Design the seal under a round hatch on top of a welding positioner's beam. The opening is 350 mm across and the hatch is a flat 400 mm disc. Six M6 screws hold it on a 376 mm circle, all measured from the opening's centre. Round each screw sits a loose steel ring, 12 mm outside and 3 mm thick, which sets the gap between hatch and deck. The seal must keep out dust and splashed water, and it must hold those rings in place while the hatch is off. The deck is painted plate, not machined. We build 120 a year.

Painted, unmachined plate needs a soft seal that follows its waves, so this is closed-cell foam, 5 mm thick. The steel rings stop the hatch at 3 mm, which squeezes the foam by 40 per cent however hard the screws are pulled.

The ring is 400 mm outside and 350 mm inside, the full width between opening and hatch edge. The six holes are 11.6 mm, slightly less than the 12 mm steel rings, so the foam grips them and they don't drop into the beam. Some 6 mm of foam remains outside each hole and 7 mm inside, so the seal runs unbroken past every screw. A steel-rule die cuts outline and holes in one stroke.

CAD program (OpenSCAD, mm):

```openscad
// Hatch gasket.

$fn = 360;

FOAM_T = 5;
GASKET_HOLE_D = 11.6;  // the foam grips its washers until the cover is on
HATCH_D = 400;
HATCH_OPENING = 350;
HATCH_HOLES = 6;
HATCH_HOLES_D = 376;

module circle_of(count, d, start = 0) {
    for (k = [0 : count - 1])
        rotate(start + 360 * k / count)
            translate([d / 2, 0])
                children();
}

linear_extrude(FOAM_T)
    difference() {
        circle(d = HATCH_D);
        circle(d = HATCH_OPENING);
        circle_of(HATCH_HOLES, HATCH_HOLES_D)
            circle(d = GASKET_HOLE_D, $fn = 96);
    }
```
